Four cables of up to 5.5 mm and four 4 mm air tubes pass through the hollow reducer that rolls a robot's forearm, and this part keeps them off the reducer's fast shaft. It is carried by the output disc, and the floor of the recess in the disc's front is the datum: a 27 mm bore runs back from there through the disc, then come the shaft's 29 mm bore and a belt pulley's 28 mm bore, which ends 90.5 mm behind the datum, both turning at up to 3,750 rpm. Twelve screw heads lie in 7.5 mm seats on a 57 mm circle in the same face and must stay reachable, and a 60 mm bore in front leaves room for anything that stands proud. The recess floor also has three M3 threads, 7 mm deep, evenly spaced on a 38 mm circle, each at an angle midway between two seats. Ten are needed a year.

The part must fill the narrow space between lines that hardly move and a shaft that spins, so it is a thin tube with a flange, turned from 6061 and drilled.

Outside it measures 26.92 mm, to slide into the disc's 27 mm bore. That leaves 1.04 mm all round in the shaft and 0.54 in the pulley. Its bore is 24 mm, with a wall of about 1.5 mm. The eight lines fill 30% of the bore and can twist freely.

The tube reaches 97 mm behind the datum, 6.5 mm past the pulley, so that the lines leave it clear of any moving edge. Both mouths are chamfered by 0.5 mm and the piece is tumbled, because the lines rub there.

The flange is 3 mm thick and 48 across. It stops 0.75 mm short of the screw seats, so the reducer's screws can be reached with the tube in place. Three M3 screws hold it.

CAD program (OpenSCAD, mm):

```openscad
// Roll tube. Z points to the front, and z = 0 lies 39 mm behind the datum, the floor of the disc's recess.

$fn = 96;
eps = 0.01;

REACH = 760;
FOREARM = 540;  // from the forearm's rear flange to the wrist's pitch axis
FIT = 0.04;  // what comes off a spigot
LEAD = 0.5;  // lead-in chamfer
CLEARANCE = 3.4;  // M3
HOOD_FRONT = -177;
ROLL_DISC_FACE = REACH - FOREARM + HOOD_FRONT;
ROLL_TUBE = 27;
ROLL_TUBE_BORE = 24;
ROLL_TUBE_FLANGE = 48;
ROLL_TUBE_FLANGE_T = 3;
ROLL_TUBE_PCD = 38;
PILLAR_L = 60;
FLANGE_PILOT_H = 3;

ROLL_SEAT = ROLL_DISC_FACE - FLANGE_PILOT_H - 1;
ROLL_TUBE_R = (ROLL_TUBE - 2 * FIT) / 2;
ROLL_TUBE_END = -PILLAR_L + 2;
ROLL_TUBE_TOP = ROLL_SEAT + ROLL_TUBE_FLANGE_T;
ROLL_TUBE_OUTSIDE = [
    [ROLL_TUBE_R - LEAD, ROLL_TUBE_END],
    [ROLL_TUBE_R, ROLL_TUBE_END + LEAD],
    [ROLL_TUBE_R, ROLL_SEAT],
    [ROLL_TUBE_FLANGE / 2, ROLL_SEAT],
    [ROLL_TUBE_FLANGE / 2, ROLL_TUBE_TOP]
];

module bolts(pcd, count, start = 0) {
    for (k = [0 : count - 1])
        rotate(start + 360 * k / count)
            translate([pcd / 2, 0, 0])
                children();
}

module tube() {
    r = ROLL_TUBE_BORE / 2;
    rotate_extrude()
        polygon(concat(ROLL_TUBE_OUTSIDE, [
            [r + LEAD, ROLL_TUBE_TOP],
            [r, ROLL_TUBE_TOP - LEAD],
            [r, ROLL_TUBE_END + LEAD],
            [r + LEAD, ROLL_TUBE_END]
        ]));
}

difference() {
    tube();
    translate([0, 0, ROLL_SEAT - eps])
        bolts(ROLL_TUBE_PCD, 3, 15)
            cylinder(d = CLEARANCE, h = ROLL_TUBE_FLANGE_T + 2 * eps);
}
```
